- Closes the underside of a drone's motor pod, which holds the speed controller. One design must serve all four pods.
- Datum: middle of the pod's lower face, 74 × 50 mm, x along the arm.
- The pod has M3 threads at (±33.5, ±21.5).
- Front pods carry two antennas on M6 studs, 6 mm long, at (0, ±9), with nuts 10 across flats inside.
- Rear pods carry a lamp 18 × 34 mm, with 6 mm pegs at (0, ±9) and M3 threads at (±5, 0).
- Leads rise from the studs into the pod.
- The controller needs moving air, and rain that gets in must get out.
- Only the cover's own weight, antennas or lamp, and wind load it.
- 160 a year.

One hole pattern serves both fittings: 6.4 mm holes at y = ±9 take studs or pegs, and 3.4 mm holes at x = ±5 take the lamp's screws. On the front pods those small holes stay open as drains. At the rear the lamp's screws fill them, and water would stand 4 mm deep below the side slots. So the floor also has two 5 mm drain holes at (±14, 0), which pass the lamp's sides by 2.5 mm.

I print the cover in PA12, since a mould for 160 small parts a year would cost more than it saves. A 2.5 mm flange matches the pod's face. The cup below it has a 2 mm floor, 22 mm down, and sloping walls. They measure 1.4 mm level at the rim; square to the slope, the ends are 1.2 mm thick there and 2.3 mm at the foot. The floor measures 40 × 36 outside, enough for the 34 mm lamp and for both nuts inside.

The cup's rim has 18 mm corners, which leave almost 4 mm round the screw heads. Three upright slots, 3 × 10 mm, in each long side let air through.

The part in FreeCAD (millimetres):

```python
"""Pod cover."""

import FreeCAD as App
import Part
from FreeCAD import Vector

CLEARANCE = {3: 3.4, 4: 4.5}
POD_L = 74
POD_W = 50
POD_R = 4
POD_SCREWS = [(x, y) for x in (-33.5, 33.5) for y in (-21.5, 21.5)]
POD_COVER_T, POD_COVER_H, POD_FLOOR_T = 2.5, 22, 2
POD_CUP = ((66, 46, 18), (40, 36, 14))  # length, width, corner radius at rim and floor
STUD_D = 6
STUD_Y = 9
LIGHT_SCREWS = [(-5, 0), (5, 0)]  # in the front pods these holes stay open as drains
DRAINS, DRAIN_D = [(-14, 0), (14, 0)], 5  # beside the lamp, whose screws fill the holes above
WALL_T = 1.4
FAR = 1000


def rounded_rectangle(length, width, radius, z):
    x, y = length / 2 - radius, width / 2 - radius
    arcs = []
    for i, (cx, cy) in enumerate(((x, y), (-x, y), (-x, -y), (x, -y))):
        circle = Part.Circle(Vector(cx, cy, z), Vector(0, 0, 1), radius)
        start = App.Units.Quantity(90 * i, App.Units.Angle).getValueAs("rad").Value
        end = App.Units.Quantity(90 * (i + 1), App.Units.Angle).getValueAs("rad").Value
        arcs.append(Part.ArcOfCircle(circle, start, end))
    edges = []
    for arc, following in zip(arcs, arcs[1:] + arcs[:1]):
        edges.append(arc.toShape())
        edges.append(Part.LineSegment(arc.EndPoint, following.StartPoint).toShape())
    return Part.Wire(edges)


def through(shape, places, d):
    return shape.cut([Part.makeCylinder(d / 2, FAR, Vector(x, y, -FAR / 2)) for x, y in places])


def pod_cup(wall, floor):
    rim, base = [
        rounded_rectangle(length - 2 * wall, width - 2 * wall, radius - wall, z)
        for z, (length, width, radius) in zip((-POD_COVER_T, floor - POD_COVER_H), POD_CUP)
    ]
    cup = Part.makeLoft([rim, base], True, False)
    return cup.fuse(Part.Face(rim).extrude(Vector(0, 0, POD_COVER_T))).removeSplitter()


def vent(x):
    z = -POD_COVER_H / 2
    r, h = 3 / 2, (10 - 3) / 2
    a = Vector(x + r, -POD_W, z - h)
    b = Vector(x + r, -POD_W, z + h)
    c = Vector(x - r, -POD_W, z + h)
    d = Vector(x - r, -POD_W, z - h)
    slot = Part.Wire([
        Part.LineSegment(a, b).toShape(),
        Part.Arc(b, Vector(x, -POD_W, z + h + r), c).toShape(),
        Part.LineSegment(c, d).toShape(),
        Part.Arc(d, Vector(x, -POD_W, z - h - r), a).toShape(),
    ])
    return Part.Face(slot).extrude(Vector(0, 2 * POD_W, 0))


cover = Part.Face(rounded_rectangle(POD_L, POD_W, POD_R, -POD_COVER_T)).extrude(Vector(0, 0, POD_COVER_T))
cover = through(cover, POD_SCREWS, CLEARANCE[3])
cover = cover.fuse(pod_cup(0, 0)).removeSplitter()
cover = cover.cut(pod_cup(WALL_T, POD_FLOOR_T))
cover = through(cover, [(0, y) for y in (-STUD_Y, STUD_Y)], STUD_D + 0.4)
cover = through(cover, LIGHT_SCREWS, CLEARANCE[3])
cover = through(cover, DRAINS, DRAIN_D)
cover = cover.cut([vent(x) for x in (-7, 0, 7)])  # vents

result = cover.removeSplitter()
Part.show(result)
```
